A glowing 24 V, 150 W coil heats a fermenter's glass vessel from below, and this part, 200 a year, must turn the heat that leaves sideways and downward up to the glass, 46 mm above the ceramic base on which the part lies. Measured from the heater's axis and the top of that base, the coil is 41 mm long and 21 mm across with its axis 17.5 mm up; live terminals with 7 mm collars stand at (-20.5, 10) and (20.5, -10), 8 mm ceramic pillars at x = ±26.5, and the base has holes for M3 screws at (14, 11) and (-14, -11) and a 12 mm drain in the centre for spilled medium. A guard grid lies 40.5 mm up, and a switch beside the rim comes within 49.5 mm of the axis.

The part is a mirror for infrared that must survive heat and drips. Gold reflects infrared well and does not tarnish, so I gild a 0.8 mm brass bowl. Gold laid straight on brass would not last in this heat, as copper and zinc creep through it and tarnish, so I have the bowl plated with 5 µm of nickel before it is gilded. The nickel holds both back, and is too thin to change any fit. Brass spins easily, and the wall opens all the way up, so the bowl comes straight off its chuck.

A flat floor lies on the ceramic. From there a parabolic wall rises 38.8 mm to a rim 96 mm wide inside. A level ray from the coil's axis meets this wall at about 67° and leaves upward at about 45°, toward the vessel's bottom. The rim ends 0.9 mm under the grid and 0.7 mm from the switch, which uses nearly all the room.

The terminal holes are 10 mm wide, which leaves 1.5 mm of air round the live collars. The pillars have 9 mm holes and the screws 3.4 mm. The central drain is 10 mm, smaller than the 12 mm hole below it, so drips that reach it fall through without landing on the ceramic. The floor is level, though, and some will run through the gaps round the terminals and pillars and wet the ceramic there, so after a spill the heater must be switched off and dried before it is used again.

The part in build123d (millimetres):

```python
"""Reflector; z = 0 is the top of its floor, 0.8 mm above the ceramic base."""

from build123d import *

BEND_R = 3
REFLECTOR_R = 48
REFLECTOR_FLAT = 32
FOCUS = 8.25
REFLECTOR_T = 0.8  # brass, plated with 5 um of nickel and then gilded
DRAIN_D = 12
COIL_R = 10
COIL_PITCH = 2
COIL_TURNS = 20.5
COIL_L = COIL_TURNS * COIL_PITCH
FORMER = (53, 3, 22)
PILLAR_D = 8
TERMINALS, PILLARS = [(-s * COIL_L / 2, s * COIL_R) for s in (1, -1)], [(s * FORMER[0] / 2, 0) for s in (1, -1)]
HEATER_SCREWS = [(14, 11), (-14, -11)]
CUT = Mode.SUBTRACT


def rod(d, start, end, mode=Mode.ADD):
    with Locations((0, 0, (start + end) / 2)):
        Cylinder(d / 2, abs(end - start), mode=mode)


def holes(places, d, depth, sink=0):
    """Holes that enter against each place's z axis."""
    with Locations(*places):
        rod(d, 0.5, -depth, CUT)
        if sink:
            Cone(0, sink / 2, sink / 2, align=(Align.CENTER, Align.CENTER, Align.MAX), mode=CUT)


def flat(points, z=0):
    return [Pos(x, y, z) for x, y in points]


def parabola(offset=0):
    """The reflector's curve from its flat to its rim, as three control points."""
    a, b = REFLECTOR_FLAT, REFLECTOR_R
    return [(a + 0.6 * offset, -offset), ((a + b) / 2 + 0.85 * offset, a * (b - a) / (4 * FOCUS) - 0.6 * offset), (b + 0.95 * offset, (b * b - a * a) / (4 * FOCUS) - 0.33 * offset)]


inside, outside = parabola(), parabola(REFLECTOR_T)
with BuildPart() as reflector:
    with BuildSketch(Plane.XZ) as section:
        with BuildLine():
            Bezier(*inside)
            Bezier(*outside)
            Line(inside[-1], outside[-1])
            Polyline(inside[0], (0, 0), (0, -REFLECTOR_T), outside[0])
        make_face()
        for corner, radius in ((inside[0], BEND_R), (outside[0], BEND_R + REFLECTOR_T)):
            fillet(section.vertices().sort_by_distance(corner)[0], radius)
    revolve()
    holes(flat(TERMINALS), 10, REFLECTOR_T)
    holes(flat(PILLARS), PILLAR_D + 1, REFLECTOR_T)
    holes([Pos()], DRAIN_D - 2, REFLECTOR_T)
    holes(flat(HEATER_SCREWS), 3.4, REFLECTOR_T)

result = reflector.part
```
